The front brush of a pool robot has no motor. It takes its motion from a ring gear inside the right track wheel, through the part wanted here.

Axial sizes are from the shoulder of the brush's end journal, outward:
- Ring gear: 68 internal teeth, module 1.5, 20 degrees, from 0.6 to 13.6 mm. Its axis is 36 mm from the brush's.
- Brush stub: a hexagon 10 mm across flats at the shoulder, tapering 0.5 degrees per side, 8.6 mm long.
- A 25 mm washer and a screw on the stub's end hold the part against the shoulder.
- The journal's fixed bush ends 0.4 mm behind the shoulder and must not be rubbed.
- Normal torque 0.4 N m at 105 rpm; 1.8 N m if the brush jams.
- Runs wet in pool water with grit, never greased.
- 5,000 a year.

An axis distance of 36 mm fixes the tooth count: 68 − 2 × 36/1.5 = 20 teeth. The pitch diameter is 30 mm.

A jam puts 1.8 N m/15 mm = 120 N on a tooth. With an 8 mm face that is about 31 MPa at the root. Acetal bears this, runs wet without grease and does not corrode. Injection moulding gives teeth and hexagon in one step.

A solid blank would sink and distort the teeth. I hollow it from the outside, leaving a 2.5 mm web, a rim of about 2.4 mm under the teeth and a 15 mm boss.

The hexagon is 10.15 mm at its mouth and tapers with the stub, so the play stays at 0.15 mm. The boss stands 0.6 mm behind the teeth and meets the journal's shoulder, clear of the fixed bush. The 25 mm washer bears on boss and rim.

The model, in CadQuery:

```python
"""Brush gear. z runs outward from the robot's middle plane; the journal's shoulder is at z = 164.4."""

import math
import cadquery as cq

wall = 2.5
fine_draft = 0.5
hub_z = (164.8, 190)
plug_af = 10
module, backlash = 1.5, 0.3
brush_gear_teeth = 20
gear_z = (165, 173)


def tan(degrees):
    return math.tan(math.radians(degrees))


def polar(r, degrees):
    return (r * math.cos(math.radians(degrees)), r * math.sin(math.radians(degrees)))


def gear_outline(teeth, z):
    """Involute teeth of 20 degrees, one on +x."""
    pitch_r = module * teeth / 2
    base_r = pitch_r * math.cos(math.radians(20))
    low, high = pitch_r - 1.25 * module, pitch_r + module

    def roll(r):
        return math.degrees(math.tan(math.acos(base_r / r)) - math.acos(base_r / r))

    def half(r):
        return 90 / teeth - math.degrees(backlash / 4 / pitch_r) + roll(pitch_r) - roll(max(r, base_r))

    flank = [base_r, (2 * base_r + high) / 3, high]
    outline = cq.Workplane("XY", origin=(0, 0, z)).moveTo(*polar(low, -half(low)))
    for k in range(teeth):
        at = 360 * k / teeth
        back, face = [[polar(r, at + side * half(r)) for r in flank] for side in (-1, 1)]
        outline = (
            outline.lineTo(*back[0])
            .threePointArc(back[1], back[2])
            .lineTo(*face[2])
            .threePointArc(face[1], face[0])
            .lineTo(*polar(low, at + half(low)))
            .lineTo(*polar(low, at + 360 / teeth - half(low)))
        )
    return outline.close()


gear = gear_outline(brush_gear_teeth, gear_z[0]).extrude(gear_z[1] - gear_z[0])

shoulder_z = hub_z[0] - 0.4
journal = cq.Workplane("XY", origin=(0, 0, shoulder_z)).circle(15 / 2).extrude(gear_z[0] + 1 - shoulder_z)

floor_z, top_z = gear_z[0] + wall, gear_z[1] + 1
groove = (
    cq.Workplane("XZ")
    .polyline([
        (15 / 2 - (floor_z - gear_z[0] - 2) * tan(2), floor_z),
        (21.6 / 2 - (top_z - floor_z) * tan(2), floor_z),
        (21.6 / 2, top_z),
        (15 / 2 - (top_z - gear_z[0] - 2) * tan(2), top_z),
    ])
    .close()
    .revolve(360, (0, 0, 0), (0, 1, 0))
)

socket_z = hub_z[0] - 0.8
socket = (
    cq.Workplane("XY", origin=(0, 0, socket_z))
    .polygon(6, 2 * (plug_af + 0.15) / math.sqrt(3))
    .extrude(top_z - socket_z, taper=fine_draft)
)

result = gear.union(journal).cut(groove).cut(socket)
```
